- Closes a grease-filled gear case toward its motor, carries one end of the lay shaft and centres the motor.
- Datum: the motor's axis and the case's seat. Drawn from the motor's side, u points right, to the lay shaft, and v up the sheet.
- Case: bore Ø110, 16.5 mm deep to the seat. The seat has M5 threads at (±10, ±40.5) and a Ø4 dowel hole at (−24, 41).
- Lay shaft: axis at u = 27 mm. Its bearing, 28 × 8, starts at the seat and has a 0.5 mm shim behind it. Radial load up to 0.9 kN.
- Motor: it must seat on the case's own end face. Its pilot, Ø94.9, reaches 3.5 mm into the bore, and its Ø15.2 pinion passes through the middle. A shaft seal in the pilot, Ø30 outside, keeps grease out of the motor.
- No grease may escape at the motor joint.
- 600 a year.

One plate has to place the lay shaft and the motor 27 mm apart and keep the grease in. I turn it from 6061. The bearing presses on its seat with only 900 / (28 × 8) = 4 MPa, so aluminium will do.

The rim and the Ø95 recess for the motor's pilot are turned in one set-up, which keeps the motor central in the case. A round plate could still turn, and would carry the lay bearing with it. A 4 mm dowel stops that, and its hole is cut together with the bearing seat.

The rim is 16.3 mm high, 0.2 mm below the case's end, so the motor seats on the case.

There are two O-rings: one in the rim, and one round the central hole, where the pilot squeezes a 2 mm cord to 1.5 mm. The four screws pass between them and would leak, so their counterbores are 1 mm deeper to take copper sealing rings. The central hole is 20 mm, which clears the pinion by 2.4 mm a side.

The part in build123d (millimetres):

```python
"""Bearing plate."""

from functools import cache
from build123d import *

SLIP = 0.03  # under size: pilot or sliding seat
F8 = 0.1  # under size: large pilot in the gearhead
CLEAR = {3: 3.4, 4: 4.5, 5: 5.5, 6: 6.6, 8: 9, 10: 11}  # ISO 273
COUNTERBORE = {3: (6, 3.2), 4: (8, 4.5), 5: (9.5, 5.5), 6: (11, 6.5), 8: (15, 9)}  # across and deep, for ISO 4762 heads
O_DEPTH = 1.5
O_WIDTH = 2.8
SMALL_DOWEL = (4, 12)
LAY_BEARING = (12, 28, 8)  # ISO 15 6001
NECK_END = 163.5
SHELF = (132, 147)
BEARING_PLATE_D, BEARING_PLATE_SCREWS, BEARING_PLATE_DOWEL = 110, (20, 81), (-24, 41)
BEARING_PLATE_BORE, BEARING_PLATE_RING, MOTOR_RING_D = 20, 7, 40
SEALING_RING = (5.2, 9, 1)  # DIN 7603 A 5x9 under the bearing plate's screws, which pass between its two O-rings
LAY_SHIM = (20, LAY_BEARING[1] - 0.1, 0.5)  # DIN 988, chosen to leave the lay shaft 0.1 of end float
HELICAL_CENTRES = 27
MOTOR_PILOT = 95
MOTOR_PILOT_HEIGHT = 3.5
DOWN = (Align.CENTER, Align.CENTER, Align.MAX)


def half_section(*corners, zero=0):
    """Outline of a turned piece: (diameter, station), with a third size for a chamfer or, if negative, a radius."""
    with BuildSketch(Plane.XZ) as section:
        Polygon(*[(c[0] / 2, c[1] - zero) for c in corners], align=None)
        for d, z, size in [c for c in corners if len(c) == 3]:
            corner = section.vertices().sort_by_distance((d / 2, z - zero, 0))[0]
            if size > 0:
                chamfer(corner, size)
            else:
                fillet(corner, -size)
    return section.sketch


def groove(d, floor, start, width):
    """Corners of a groove, for a half section that runs toward higher stations."""
    return [(d, start), (floor, start), (floor, start + width), (d, start + width)]


def ring_groove(bore, middle, play=SLIP):
    """O-ring groove in a pilot that slips into this bore."""
    return groove(bore - play, bore - 2 * O_DEPTH, middle - O_WIDTH / 2, O_WIDTH)


@cache
def blind_hole(d, depth, drill, drill_depth):
    """A tapped or reamed hole down from z = 0, with its pilot hole and drill point."""
    with BuildPart() as hole:
        revolve(half_section((0, 0), (d, 0), (d, -depth), (drill, -depth), (drill, -drill_depth), (0, -drill_depth - 0.18 * drill)), Axis.Z)
    return hole.part


def ream(places, d, depth):
    with Locations(*places):
        add(blind_hole(d, depth, d - 0.2, depth + 1), mode=Mode.SUBTRACT)


def drill(places, d, depth):
    with Locations(*places):
        Cylinder(d / 2, depth, align=DOWN, mode=Mode.SUBTRACT)


BEARING_PLATE_HOLES = list(GridLocations(*BEARING_PLATE_SCREWS, 2, 2))
BEARING_PLATE = (NECK_END - SHELF[1] - 0.2, NECK_END - SHELF[1] - MOTOR_PILOT_HEIGHT - 0.5)  # rim and floor
LAY_POCKET, SEALED_COUNTERBORE = LAY_BEARING[2] + LAY_SHIM[2], (COUNTERBORE[5][0], COUNTERBORE[5][1] + SEALING_RING[2])

(height, floor), ring_seat = BEARING_PLATE, NECK_END - SHELF[1] - MOTOR_PILOT_HEIGHT - O_DEPTH
with BuildPart() as plate:
    revolve(half_section(
        (BEARING_PLATE_BORE, 0), (BEARING_PLATE_D - F8, 0, 1), *ring_groove(BEARING_PLATE_D, BEARING_PLATE_RING, F8), (BEARING_PLATE_D - F8, height, 0.5),
        (MOTOR_PILOT, height, 0.5), (MOTOR_PILOT, floor), (MOTOR_RING_D, floor), (MOTOR_RING_D, ring_seat), (BEARING_PLATE_BORE, ring_seat, 0.5)), Axis.Z)
    pocket = [Pos(HELICAL_CENTRES, 0) * Rot(180, 0, 0)]
    drill(pocket, LAY_BEARING[1], LAY_POCKET)  # H7
    drill(pocket, LAY_BEARING[1] - 6, LAY_POCKET + 0.5)
    screws = [Pos(0, 0, floor) * hole for hole in BEARING_PLATE_HOLES]
    drill(screws, CLEAR[5], floor)
    drill(screws, *SEALED_COUNTERBORE)
    ream([Pos(*BEARING_PLATE_DOWEL) * Rot(180, 0, 0)], SMALL_DOWEL[0], SMALL_DOWEL[1] / 2 + 2)

result = plate.part
```
